We need a top cover for a rescue drone's round body. It also carries the compass mast and a forward camera. Measure from the body's axis and the joint face, x toward the nose, in mm.

The hull's rim is flat from radius 90.5 to 97. It offers M3 threads on radius 90 every 30°, except at 0°, in 11 mm bosses, and a peg 1.8 × 5 × 5 high at 105°, its inner face at radius 90.5. A foam gasket 3 thick lies on the rim and should be squeezed to 2.

Below, a sensor box reaches 24 high within radius 52. The mast stands at x 79, height 28, on four M3 screws at ±9.9, ±9.9 from its centre. Its foot has a 3 mm hole at +6, +6 to set its direction. Mast and receiver weigh about 60 g; hard landings reach 10 g. A 3 mm lead enters beside the mast at (80, −21) by a 9 mm grommet. The camera, M12, looks forward from x 104, height 13.5. Rain and −30 °C; 20 a year.

The lid has to shed water, clear a 24 mm box and hold the mast at 28 mm, so it is a flat-topped cone 28 mm high with a 1.8 mm skin. That leaves 26.2 mm inside. Sintered PA12 gives this shape without a tool and stays tough in the cold.

A hump 64 mm wide runs forward to x 104. It gives the mast a level seat and the camera an upright wall. Two 2 mm ribs and four 8 mm bosses under the mast spread its load into the thin roof. A 2.5 mm peg on top enters the foot's hole, so the compass can't be fitted a quarter turn out.

The gasket lies in a 2 mm recess. Stops 6.4 mm across at the screws touch the rim, so tightening can't crush the foam further. Eleven screws sit in 6.2 mm wells, through 3.6 mm holes that allow for print error on so wide a circle. The notch for the hull's peg has 0.3 mm play.

The model, in FreeCAD:

```python
"""Lid."""

import math
import FreeCAD as App
import Part
from FreeCAD import Vector

ARM_ANGLES = (45, 135, 225, 315)  # from the nose; the mast's screws lie at these angles about its axis, its peg at the first
WALL = 1.8
FIT = 0.3  # play beside a printed face
INSERT_3 = 4
INSERT_DEPTH = 6.5
PANEL_HOLE = 12.3  # M12 panel parts
HULL_R = 97
FLANGE_R = 90.5
COVER_SCREW_R = 90
COVER_SCREWS = 12
BOSS_D = 11
KEY_ANGLE, KEY = 105, (1.8, 5, 5)  # a peg on each rim lets its cover sit one way only
GASKET_GAP = 2
COVER_LIP = 1.2
COVER_STOP_D = 6.4
COVER_RIM = 4
COVER_FLAT_R = 56
LID_H = 28
COVER_SEAT, COVER_SINK_D = 4.5, 6.2
COVER_HOLE = 3.6  # ISO 273 coarse, for the wide screw circles of the printed covers
HUMP_FROM, HUMP_X, HUMP_W, HUMP_CHAMFER, HUMP_FLOOR = 44, 104, 64, 4, 3.5
NIGHT_CAMERA_Z = 13.5
GROMMET_HOLE = 9  # passes a four-way plug
MAST_LEAD_AT = (80, -21)
MAST_X = 79
MAST_SCREW_R = 14
MAST_FOOT_T = 3
MAST_PEG_R = 8.5
MAST_PEG_D = 2.5


def polar(r, angle):
    return (r * math.cos(math.radians(angle)), r * math.sin(math.radians(angle)))


def outline(points):
    """The face within a closed line through the points."""
    return Part.Face(Part.makePolygon(points + points[:1]))


def rounds(z, points, d, depth):
    """Round bosses or holes, from a level up, or down if depth is negative."""
    return [Part.makeCylinder(d / 2, abs(depth), Vector(x, y, min(z, z + depth))) for x, y in points]


def turned(profile):
    """A profile of (radius, z), revolved about z."""
    half = outline([Vector(r, 0, z) for r, z in profile])
    return half.revolve(Vector(0, 0, 0), Vector(0, 0, 1), 360)


AXIS = [(0, 0)]
COVER_SCREW_SPOTS = [polar(COVER_SCREW_R, 360 / COVER_SCREWS * k) for k in range(COVER_SCREWS)]
LID_SCREW_SPOTS = COVER_SCREW_SPOTS[1:]  # the hump covers the first
MAST_SCREW_SPOTS = [polar(MAST_SCREW_R, a) for a in ARM_ANGLES]
MAST_PEG_AT = polar(MAST_PEG_R, ARM_ANGLES[0])


def cover_key(play):
    """The outline of the peg on the hull's rims; with play, of its notch in cover and gasket."""
    x0, x1 = FLANGE_R - play, FLANGE_R + KEY[0] + play
    y = KEY[1] / 2 + play
    key = outline([Vector(x0, -y, 0), Vector(x1, -y, 0), Vector(x1, y, 0), Vector(x0, y, 0)])
    return key.rotated(Vector(0, 0, 0), Vector(0, 0, 1), KEY_ANGLE)


def cover_skin(height, way):
    """The flat-topped cone, up (way 1) or down (way -1) from its joint face."""
    return turned([(0, 0), (HULL_R, 0), (HULL_R, way * COVER_RIM), (COVER_FLAT_R, way * height), (0, way * height)])


def cover_room(height, way):
    """Its inside, with the gasket's recess, the screw bosses and their stops left standing."""
    slope = (height - COVER_RIM) / (HULL_R - COVER_FLAT_R)
    drop = WALL * math.hypot(1, slope)
    eaves = COVER_RIM + (HULL_R - FLANGE_R) * slope - drop
    room = turned([(0, way * GASKET_GAP), (FLANGE_R, way * GASKET_GAP), (FLANGE_R, way * eaves),
                   (COVER_FLAT_R - (drop - WALL) / slope, way * (height - WALL)), (0, way * (height - WALL))])
    room = room.cut(rounds(0, COVER_SCREW_SPOTS, BOSS_D, way * height))
    room = room.fuse(rounds(0, AXIS, 2 * (HULL_R - COVER_LIP), way * GASKET_GAP))
    room = room.cut(rounds(0, COVER_SCREW_SPOTS, COVER_STOP_D, way * GASKET_GAP))
    return room.fuse(cover_key(FIT).extrude(Vector(0, 0, way * (KEY[2] + FIT))))


def hump_section(x, inset, floor):
    """The hump's outline on the plane square to x."""
    side = HUMP_W / 2 - inset
    top = LID_H - inset
    c = HUMP_CHAMFER - 0.6 * inset
    return outline([Vector(x, -side, floor), Vector(x, side, floor), Vector(x, side, top - c),
                    Vector(x, side - c, top), Vector(x, c - side, top), Vector(x, -side, top - c)])


mast_screws = [(MAST_X + x, y) for x, y in MAST_SCREW_SPOTS]
lid = cover_skin(LID_H, 1)
lid = lid.fuse(hump_section(HUMP_FROM, 0, 0).extrude(Vector(HUMP_X - HUMP_FROM, 0, 0))).removeSplitter()
lid = lid.cut(cover_room(LID_H, 1))
lid = lid.cut(hump_section(HUMP_FROM, WALL, HUMP_FLOOR).extrude(Vector(HUMP_X - WALL - HUMP_FROM, 0, 0)))
for x in sorted({round(x) for x, _ in mast_screws}):  # ribs under the mast
    lid = lid.fuse(hump_section(x - 1, WALL / 2, LID_H - INSERT_DEPTH - 0.5).extrude(Vector(2, 0, 0)))
lid = lid.fuse(rounds(LID_H, mast_screws, 8, -INSERT_DEPTH - 1.5))
lid = lid.cut(rounds(LID_H, mast_screws, INSERT_3, -INSERT_DEPTH))
lid = lid.fuse(rounds(LID_H, [(MAST_X + MAST_PEG_AT[0], MAST_PEG_AT[1])], MAST_PEG_D, MAST_FOOT_T - 0.5))
lid = lid.cut(rounds(LID_H, [MAST_LEAD_AT], GROMMET_HOLE, -WALL))
lid = lid.cut(Part.makeCylinder(PANEL_HOLE / 2, WALL, Vector(HUMP_X - WALL, 0, NIGHT_CAMERA_Z), Vector(1, 0, 0)))
lid = lid.cut(rounds(0, LID_SCREW_SPOTS, COVER_HOLE, COVER_SEAT))
lid = lid.cut(rounds(COVER_SEAT, LID_SCREW_SPOTS, COVER_SINK_D, 10))

result = lid.removeSplitter()
Part.show(result)
```
